When the owner of a toy quadcopter takes off a propeller, the rotor shaft must not drop out of its bearings. A small part on the shaft prevents this and also seats the propeller.

Heights are from the top face of the upper bearing bush, which is bronze, 4 mm outside and fixed. It stands 0.1 above the rim of its plastic housing.

- Shaft: plain steel tube of 1.97 mm, turning at up to 5,280 rpm.
- End play wanted above the bush: 0.2.
- The propeller's hub foot sits at 2.4. It is 6.2 across, with a bore of 2.0 that opens to 2.6 at the foot.
- The hub is held by a cross screw through a hole in the shaft. The owner can't see that hole once the hub is on, so the hub must find its angle by itself. Its foot can be notched to suit.
- The propeller is changed many times; this part stays.
- 200,000 a year.

The gap fixes the height: 2.4 less 0.2 of play leaves a ring 2.2 long. Its lower face keeps the shaft in, and its upper face carries the hub.

It must stay put without a screw, so it is pressed on. The bore is 1.92, 0.05 under the shaft, with a lead-in at the lower end. Acetal stretches over the tube and slides well on the bronze when the rotor's weight rests there.

For the angle, two dogs rise 1 mm from the upper face, square to the cross screw. They are 1.4 wide at the foot, with flanks at 10 degrees, so a notched hub drops on and centres itself. They begin 1.3 from the axis and so clear the shaft. Pressing in a jig that holds the shaft by its cross hole sets both height and angle.

The outside is 4.6. The ring injection moulds in two plates.

The model, in FreeCAD:

```python
"""Collar. Origin on the shaft's axis in the lower face, 0.2 above the bush's top; the cross screw runs along y."""

import math
import FreeCAD as App
import Part
from FreeCAD import Vector

DRAFT = 0.6
LEAD_IN = 0.3
DECK_Z = 30                           # this and PROP_Z are heights in the whole craft, where the bush's top lies at 51.1
PROP_Z = 53.5
HUB_BORE = 2
DOG_WIDTH = 1.4
DOG_HEIGHT = 1
DOG_FLANK = 10
BUSH_LENGTH = 2
SEAT_LEAD_IN = 0.2
BUSH_PROUD = 0.1
COLLAR_BORE, COLLAR_D, END_PLAY = 1.92, 4.6, 0.2   # pressed on: it keeps the spindle in when the propeller is off
SPIGOT = 0.6
TUBE_TOP = 21
BUSH_Z = (DECK_Z - SPIGOT - BUSH_PROUD, DECK_Z + TUBE_TOP + BUSH_PROUD - BUSH_LENGTH)
COLLAR_Z = BUSH_Z[1] + BUSH_LENGTH + END_PLAY
COLLAR_LENGTH = PROP_Z - COLLAR_Z


def lean(height, angle=DRAFT):
    """How far a drafted wall moves in over its height."""
    return height * math.tan(math.radians(angle))


def profile(points):
    """A closed outline on an upright plane."""
    return Part.Face(Part.makePolygon(points + points[:1]))


def dog_section(play=0):
    """The collar's dogs, and with play the notch for them in the hub's foot; they lie square to the cross screw."""
    foot, top = DOG_WIDTH / 2 + play, DOG_HEIGHT + play
    tip = foot - lean(top, DOG_FLANK)
    return profile([Vector(0, -foot, 0), Vector(0, foot, 0), Vector(0, tip, top), Vector(0, -tip, top)])


bore = COLLAR_BORE / 2
height = COLLAR_LENGTH + DOG_HEIGHT

# The two dogs, parted by the room for the hub's lead-in; the cylinder's seam is turned clear of them
dogs = dog_section().translated(Vector(-COLLAR_D, 0, COLLAR_LENGTH)).extrude(Vector(2 * COLLAR_D, 0, 0))
middle = Part.makeCylinder(HUB_BORE / 2 + LEAD_IN, DOG_HEIGHT + 2, Vector(0, 0, COLLAR_LENGTH - 1))
dogs = dogs.cut(middle.rotated(Vector(0, 0, 0), Vector(0, 0, 1), 90))

# All that is cleared away around the dogs
side = 1.5 * COLLAR_D
space = Part.makeBox(side, side, DOG_HEIGHT, Vector(-side / 2, -side / 2, COLLAR_LENGTH)).cut(dogs)

hole = profile([Vector(0, 0, 0), Vector(bore + SEAT_LEAD_IN, 0, 0), Vector(bore, 0, SEAT_LEAD_IN),
                Vector(bore, 0, height), Vector(0, 0, height)]).revolve(Vector(0, 0, 0), Vector(0, 0, 1), 360)

collar = Part.makeCylinder(COLLAR_D / 2, height).cut(space).cut(hole)

result = collar
Part.show(result)
```
